Design the middle member of a two-axis rocket gimbal, five a year, used dry. Its datum is the centre of the pitch axis, which runs along x. Uprights 27 mm wide face it at x = ±27.5 mm and end 7 mm above the axis; M3 screws with 4 mm shoulders enter through them. The yaw axis runs along y at z = 15 mm. On it hangs either a 32 mm motor tube, reaching 7 mm below that axis, or a mast whose stop bar needs a landing 5 mm below it at 12°. Both have bosses ending at y = ±19.8 mm, for M3 screws with 4 × 4 mm shoulders. A 40 × 20 mm servo faces −y, ears seated at y = −35 mm, shaft at x = 14.5, z = −16.5 mm, case hanging down; its lead leaves the case's upper end. An M2.5 ball stud seats at (−28, 18, 1.5) mm, facing −x, and takes 58 N. Thrust is 30 N, with 10° of tilt each way.

Thrust enters at the yaw pivots and leaves at the pitch pivots, so I put a wide lug under each end of the opening, bridging the long walls. The ring is 64 × 48 mm outside, 10 mm high, with 4 mm walls, the short ones curving in to 1 mm at the top. Each long wall spans 34 mm between lugs and sees about 2 MPa at its pivot hole under 15 N.

It is printed in PETG, top down, with support under the lugs and servo frame. Both axes are then drilled in one jig.

The yaw bearings are reamed to 4.05 mm, and the lugs take brass inserts for the pitch screws. The lugs' tops are also the mast's landing. They are hollowed to 19 mm radius about the yaw axis, because the tube's rim swings at up to 17.5 mm.

The servo sits in a frame below the front wall. Crush ribs grip its case endwise: 40 mm apart they would only touch a 40 mm case, so each stands 0.1 mm further in, which leaves 39.8 mm between them. A groove and a notch let the lead out. A 1.5 mm pad brings the ball stud to its place.

The model, in CadQuery:

```python
"""Gimbal ring."""

import cadquery as cq

SIDES = (-1, 1)
YAW_RISE = 15  # yaw axis above the pitch axis, along y
PIVOT_D = 3
PIVOT_HEAD_H = 1.8
PIVOT_HOLE = 4.05
YAW_JOURNAL_L = 4
SPOT_FACE_D = 7.5
END_PLAY = 0.2
LEAD_IN = 0.4
INSERT_WALL, INSERT_BITE, INSERT_ROOM = 0.5, 0.05, 1.5  # knurled heat-set inserts, with room under them for the melt
LINK_INSERT_L = 6
SERVO_L, SERVO_W = 40, 20
SERVO_AXIS = 10  # output from the nearer end
SERVO_MID = SERVO_AXIS - SERVO_L / 2
EAR_PITCH = 48
EAR_SPREAD = 10
SERVO_PLAY, SERVO_END_PLAY = 0.3, 0.5  # a side, in its window of 41 x 20.6
SERVO_ROOM = 27  # behind the ears' seat, so that a standard case of 26.7 fits too
SERVO_RIB_R = 0.8  # crush ribs at both ends of the window bear on the case and take the force on the servo's arm
SERVO_RIB_BITE = 0.1  # what the case crushes off each rib
SERVO_BOOT_TIP = 4.4
LEAD_WAY_W, LEAD_WAY_H = 6.6, 4.8
EAR_PILOT = 2
EAR_PILOT_DEPTH = 10.5
EAR_SCREWS = [(SERVO_MID + s * EAR_PITCH / 2, -s * EAR_SPREAD / 2) for s in SIDES]  # one diagonal
UPRIGHT_X = 27.5
RING_L, RING_W, RING_R, RING_H = 64, 48, 7.5, 10
RING_Z = YAW_RISE - RING_H / 2
OPENING_L, OPENING_W, OPENING_R = 56, 40, 3.5
RING_CROWN, RING_BEVEL = 2.6, 1
LUG_X, LUG_T, LUG_DROP, LUG_R, LUG_BEVEL = 17, 9.5, 4, 7, 2
THRUST_PAD_D, PITCH_PAD = 7.5, UPRIGHT_X - END_PLAY
YAW_SERVO_AT = (14.5, -35, -16.5)
FRAME_W, FRAME_L, FRAME_BACK = 24, 55, -23
HANGER_T, HANGER_R, FRAME_RELIEF = 3, 6, 2
STUD_Y, STUD_Z = 18, 1.5
STUD_PAD_D, STUD_PAD_H = 7.5, 1.5  # brings the ball stud's seat out to x = -28
STUD_SEAT = LUG_X + LUG_T + STUD_PAD_H
FRAME_RIB_SPREAD = 14
LUG_NOTCH_Y, LUG_NOTCH_W, LUG_NOTCH_TOP = -14.5, 9, 4  # way out for the yaw servo's lead
SCOOP_R, SCOOP_W = 19, 22  # the lugs are hollowed where the motor tube's rim swings
BOSS_END = OPENING_W / 2 - END_PLAY
LINK_D = 2.5
YAW_SEAT = cq.Plane(YAW_SERVO_AT, xDir=(0, 0, 1), normal=(0, -1, 0))


def facing(at, normal):
    return cq.Location(cq.Plane(at, normal=normal))


def bore(at, outward, d, depth, lead_in=LEAD_IN):
    """A flat-bottomed hole with a chamfered mouth, to subtract."""
    tool = (
        cq.Workplane("XZ")
        .polyline([(0, 0), (0, -depth), (d / 2, -depth), (d / 2, -lead_in), (d / 2 + lead_in, 0)])
        .close()
        .revolve(360, (0, 0, 0), (0, 1, 0))
    )
    return tool.val().moved(facing(at, outward))


def insert_hole(at, outward, thread_d, length):
    """The seat of a heat-set insert, to subtract."""
    return bore(at, outward, thread_d + 2 * INSERT_WALL - INSERT_BITE, length + INSERT_ROOM, 0.3)


def pivot_hole(at, outward, depth):
    """A pivot's bearing, from the spot face under the screw's head, to subtract."""
    tool = (
        cq.Workplane("XY")
        .circle(SPOT_FACE_D / 2)
        .extrude(PIVOT_HEAD_H)
        .union(bore((0, 0, 0), (0, 0, 1), PIVOT_HOLE, depth, 0.3))
    )
    return tool.val().moved(facing(at, outward))


def crush_rib(at, length):
    """A round rib from a point toward +y, with a pointed lead-in at each end."""
    return (
        cq.Workplane("XY")
        .polyline([(0, 0), (SERVO_RIB_R, 2), (SERVO_RIB_R, length - 2), (0, length)])
        .close()
        .revolve(360, (0, 0, 0), (0, 1, 0))
        .translate(at)
    )


fx, front, shaft_z = YAW_SERVO_AT
mid, top = shaft_z + SERVO_MID, RING_Z + RING_H
frame_top = mid + FRAME_L / 2
window_l, lead_floor = SERVO_L + 2 * SERVO_END_PLAY, shaft_z + SERVO_AXIS

thrust_pad = cq.Workplane("YZ", origin=(LUG_X, 0, 0)).circle(THRUST_PAD_D / 2).extrude(PITCH_PAD - LUG_X)
lug = (
    cq.Workplane("YZ", origin=(LUG_X, 0, (RING_Z - LUG_DROP) / 2))
    .rect(RING_W, RING_Z + LUG_DROP)
    .extrude(LUG_T)
    .edges("|X and <Z")
    .fillet(LUG_R)
    .faces(">X")
    .edges("|Z")
    .chamfer(LUG_BEVEL)
    .union(thrust_pad)
    .faces(">X")
    .edges()
    .chamfer(LEAD_IN)
)

ring = (
    cq.Workplane("XY", origin=(0, 0, RING_Z))
    .rect(RING_L, RING_W)
    .extrude(RING_H)
    .edges("|Z")
    .fillet(RING_R)
    .faces(">Z")
    .edges()
    .chamfer(RING_BEVEL)
)

# the short walls curve in at the top
edge, knee = RING_L / 2, RING_Z + 2
crown = (
    cq.Workplane("XZ")
    .moveTo(edge, knee - 1)
    .lineTo(edge, knee)
    .tangentArcPoint((edge - RING_CROWN, top), relative=False)
    .lineTo(edge + 1, top)
    .lineTo(edge + 1, knee - 1)
    .close()
    .extrude(RING_W, both=True)
)
ring = ring.cut(crown).cut(crown.mirror("YZ"))

opening = (
    cq.Workplane("XY", origin=(0, 0, RING_Z))
    .rect(OPENING_L, OPENING_W)
    .extrude(RING_H)
    .edges("|Z")
    .fillet(OPENING_R)
)
ring = ring.cut(opening)
ring = ring.newObject(ring.faces(">Z").val().innerWires()[0].Edges()).chamfer(LEAD_IN)

ring = ring.union(lug).union(lug.rotate((0, 0, 0), (0, 0, 1), 180))
ring = ring.cut(cq.Workplane("XZ", origin=(0, 0, YAW_RISE)).circle(SCOOP_R).extrude(SCOOP_W / 2, both=True))
ring = ring.union(
    cq.Workplane("YZ", origin=(-STUD_SEAT, STUD_Y, STUD_Z)).circle(STUD_PAD_D / 2).extrude(STUD_PAD_H)
)

# hanger and frame of the yaw servo
frame = (
    cq.Workplane("YZ", origin=(fx - FRAME_W / 2, 0, 0))
    .moveTo(FRAME_BACK, RING_Z)
    .lineTo(FRAME_BACK, frame_top + HANGER_R)
    .tangentArcPoint((FRAME_BACK - HANGER_R, frame_top), relative=False)
    .lineTo(front, frame_top)
    .lineTo(front, mid - FRAME_L / 2)
    .lineTo(FRAME_BACK, mid - FRAME_L / 2)
    .lineTo(FRAME_BACK, lead_floor)
    .lineTo(FRAME_BACK + HANGER_T, lead_floor)
    .lineTo(FRAME_BACK + HANGER_T, RING_Z)
    .close()
    .extrude(FRAME_W)
)
window = (
    cq.Workplane("XZ", origin=(fx, front, mid))
    .rect(SERVO_W + 2 * SERVO_PLAY, window_l)
    .extrude(-SERVO_ROOM)
)
# the rails stand back from the ears' seats
relief = cq.Workplane("XY", origin=(fx, front, mid)).box(FRAME_W, 2 * FRAME_RELIEF, window_l)
ring = ring.union(frame).cut(window).cut(relief)

mouth = cq.selectors.BoxSelector(
    (fx - SERVO_W / 2 - 1, front - 0.1, mid - window_l / 2 - 0.1),
    (fx + SERVO_W / 2 + 1, front + FRAME_RELIEF + 0.1, mid + window_l / 2 + 0.1),
)
ring = ring.edges(mouth).chamfer(LEAD_IN)

for x in SIDES:
    for z in SIDES:
        rib_at = (
            fx + x * FRAME_RIB_SPREAD / 2,
            front + 1,
            mid + z * (SERVO_L / 2 + SERVO_RIB_R - SERVO_RIB_BITE),
        )
        ring = ring.union(crush_rib(rib_at, FRAME_BACK - front - 2))

# groove that passes the boot and the folded lead as the servo slides in
half = [(LEAD_WAY_W / 2, 0), (LEAD_WAY_W / 2, 2), (SERVO_BOOT_TIP / 2, LEAD_WAY_H)]
groove = (
    cq.Workplane("XZ", origin=(fx, front, lead_floor))
    .polyline(half + [(-x, z) for x, z in reversed(half)])
    .close()
    .extrude(front - LUG_NOTCH_Y)
)
notch = (
    cq.Workplane("YZ", origin=(LUG_X, LUG_NOTCH_Y, -LUG_DROP))
    .rect(LUG_NOTCH_W, 2 * (LUG_DROP + LUG_NOTCH_TOP))
    .extrude(LUG_T)
    .edges("|X")
    .fillet(3)
)
ring = ring.cut(groove).cut(notch)

for s in SIDES:
    ring = ring.cut(insert_hole((s * PITCH_PAD, 0, 0), (s, 0, 0), PIVOT_D, LUG_T))
    ring = ring.cut(pivot_hole((0, s * (BOSS_END + YAW_JOURNAL_L - END_PLAY), YAW_RISE), (0, s, 0), YAW_JOURNAL_L))
ring = ring.cut(insert_hole((-STUD_SEAT, STUD_Y, STUD_Z), (-1, 0, 0), LINK_D, LINK_INSERT_L))
for x, y in EAR_SCREWS:
    ring = ring.cut(bore(YAW_SEAT.toWorldCoords((x, y, 0)), (0, -1, 0), EAR_PILOT, EAR_PILOT_DEPTH))

result = ring
```
